- Holds an electric brake actuator and a master cylinder, flange to flange, above an aluminium floor in a vehicle's equipment bay.
- Datum: the floor's top, under the face where the actuator bears; x along the cylinder, z up.
- Common axis of both units: z = 70.
- Actuator: on the side of -x, flange 92 x 60 mm against x = 0, with two M8 threads at y = ±35 on the axis' height. Its 18 mm push rod crosses to the cylinder.
- Cylinder: on the side of +x, body 36 mm across, flange 10 mm thick. Its reservoir begins 5 mm past the flange's near face, above z = 100, and is 60 mm wide. It has outlets on both sides at x = 75 and 130, on the axis' height; those on the side of +y carry hexagonal valves, 19 mm across flats, that reach y = 58.
- Floor: 5 mm thick, can be tapped M5 anywhere from x = 20 to 110.
- Load: both units weigh 4.5 kg, centred 45 mm on the actuator's side; 3 g bumps. The 2.5 kN of braking stays within the two M8 bolts.
- Brake fluid may drip. 500 a year.

The braking force runs from flange to flange through the M8 bolts, so the bracket only carries weight. An L bent from one sheet is enough: S235, 4 mm thick, laser-cut, bent once and zinc plated, since brake fluid attacks paint.

The upright is 124 mm wide and 115 high. A 32 mm hole on the axis leaves 7 mm round the push rod, and two 9 mm holes take the bolts that clamp both flanges to it. The 4 mm sheet also stays clear of the reservoir.

In a 3 g bump the units weigh 132 N, 45 mm off: 6 N m at the bend, over 124 x 4² / 6 = 331 mm³, or 18 MPa.

The foot runs 105 mm under the cylinder. Its four M5 screws stand at x = 40 and 90 and at y = ±50, outside the 60 mm reservoir, so a key reaches them from above. At x = 90 it goes down beside a valve, whose corners reach x = 86 at most: a 4 mm key passes by 1.7 mm, but a thick bit holder does not. The bend has an inner radius of 5 mm.

The part in CadQuery (millimetres):

```python
"""Brake bracket."""

import cadquery as cq

BRAKE_AXIS_Z = 70
BRAKE_BRACKET_T = 4
CLEARANCE = {5: 5.5, 8: 9}

height = BRAKE_AXIS_Z + 45
length = 105
radius = 5

# The section of a bent sheet
bracket = (
    cq.Workplane("XZ")
    .polyline([
        (0, height),
        (0, 0),
        (length, 0),
        (length, BRAKE_BRACKET_T),
        (BRAKE_BRACKET_T, BRAKE_BRACKET_T),
        (BRAKE_BRACKET_T, height),
    ])
    .close()
    .extrude(62, both=True)
)
bracket = bracket.edges(
    cq.selectors.NearestToPointSelector((0, 0, 0))
).fillet(radius + BRAKE_BRACKET_T)
bracket = bracket.edges(
    cq.selectors.NearestToPointSelector((BRAKE_BRACKET_T, 0, BRAKE_BRACKET_T))
).fillet(radius)

brake_bore = (
    cq.Workplane("YZ", origin=(0, 0, BRAKE_AXIS_Z))
    .circle(32 / 2)
    .extrude(BRAKE_BRACKET_T)
)

# Holes that the screws pass through
foot_screw_holes = (
    cq.Workplane("XY", origin=(65, 0, 0))
    .rarray(50, 100, 2, 2)
    .circle(CLEARANCE[5] / 2)
    .extrude(BRAKE_BRACKET_T)
)
brake_bolt_holes = (
    cq.Workplane("YZ", origin=(0, 0, BRAKE_AXIS_Z))
    .pushPoints([(-35, 0), (35, 0)])
    .circle(CLEARANCE[8] / 2)
    .extrude(BRAKE_BRACKET_T)
)

result = bracket.cut(brake_bore).cut(foot_screw_holes).cut(brake_bolt_holes)
```
